On top of a printer's bridge lies a gear rack, along which the carriage drives itself. Two identical parts, end to end, carry it. Datum: the part's middle, the rack's pitch line and the rack's foot.

- Bridge top: 8 mm steel plate, welded.
- Rack: 2,011 mm long in all, its back 22 mm behind the pitch line. M6 screws every 125.7 mm, 13 behind it, the first 62.8 mm from the joint. The parts' middles are 1,131 mm apart.
- Sensor targets: M8, 33 mm behind the pitch line and 3 mm above the rack's foot, at −520.7 mm on the left part and +314.3 on the right one.
- Pinion guard: passes 4.5 mm in front of the pitch line, almost down to the bridge.
- Cable tray: begins 53 mm behind the pitch line.
- Peak load: 3,400 N along the rack, 1,240 N pushing it back.
- Yearly need: 24.

The guard and the tray leave a strip from 4.5 mm before the pitch line to 53 behind it. My seat takes 0 to 45 mm of that, so its front edge lies right under the pitch line. It is S235 flat bar, sawn, welded on, and milled and tapped after stress relief, because the thin bridge top can't be relied on to be flat.

The pinion pushes the rack back with up to 1,240 N. A shoulder 3 mm high behind the rack takes that, and aligns it. I let the shoulder run to the back edge, 23 mm wide, as the sensor targets need the same height.

Nine rack threads lie evenly about the middle, and both target threads are in every piece. One part therefore serves on the left and on the right. Under the rack 10 mm of steel holds the M6 screws.

CAD program (FreeCAD, mm):

```python
"""Rack seat. Its front edge, y = 0, lies under the rack's pitch line, and its shoulder behind the rack. z = 0 is its underside, and the rack's foot lies at z = 10. It has threads for the left and for the right dog."""

import math
import FreeCAD as App
import Part
from FreeCAD import Vector

UP = Vector(0, 0, 1)
SIDES = (-1, 1)
SHOULDER = 3
MODULE = 2
PINION_TEETH = 20
RACK_W = 24
RACK_HOLE_TEETH = 20
PINION_R, TOOTH = MODULE * PINION_TEETH / 2, MODULE * math.pi
RACK_HOLE, RACK_BACK = RACK_W / 2 + 1, RACK_W - MODULE
SENSOR_OUT = 53
SENSOR_ALONG = 103
DOG_PAST = 8
SADDLE_X, X_REACH = 905, 975
X_RANGE = (-X_REACH - SADDLE_X, X_REACH - SADDLE_X)
X_RACK_SEAT = (45, 10)
X_RACK_SEAT_TEETH = 180
X_RACK_X = SADDLE_X - 144 * TOOTH
X_RACK_SEAT_XS = [X_RACK_X + s * X_RACK_SEAT_TEETH * TOOTH / 2 for s in SIDES]


def row(pitch, count):
    return [(k - (count - 1) / 2) * pitch for k in range(count)]


def block(x0, x1, y0, y1, z0, z1):
    return Part.makeBox(x1 - x0, y1 - y0, z1 - z0, Vector(x0, y0, z0))


def holes(points, way, d, depth):
    """Holes whose mouths lie at the points and look that way."""
    return [Part.makeCylinder(d / 2, depth, Vector(*p), way * -1) for p in points]


def rack_holes(teeth):
    return row(RACK_HOLE_TEETH * TOOTH, teeth // RACK_HOLE_TEETH)


def dogs(sensor, travel):
    return sensor + travel[0] - DOG_PAST, sensor + travel[1] + DOG_PAST


(w, t), end = X_RACK_SEAT, X_RACK_SEAT_TEETH * TOOTH / 2
part = block(-end, end, 0, w, 0, t)
part = part.fuse(block(-end, end, RACK_BACK, w, t, t + SHOULDER)).removeSplitter()
part = part.cut(holes([(u, RACK_HOLE, t) for u in rack_holes(X_RACK_SEAT_TEETH)], UP, 6, t))
part = part.cut(holes([(x - middle, SENSOR_OUT - PINION_R, t + SHOULDER) for x, middle in zip(dogs(SADDLE_X - SENSOR_ALONG, X_RANGE), X_RACK_SEAT_XS)], UP, 8, t + SHOULDER))

result = part
Part.show(result)
```
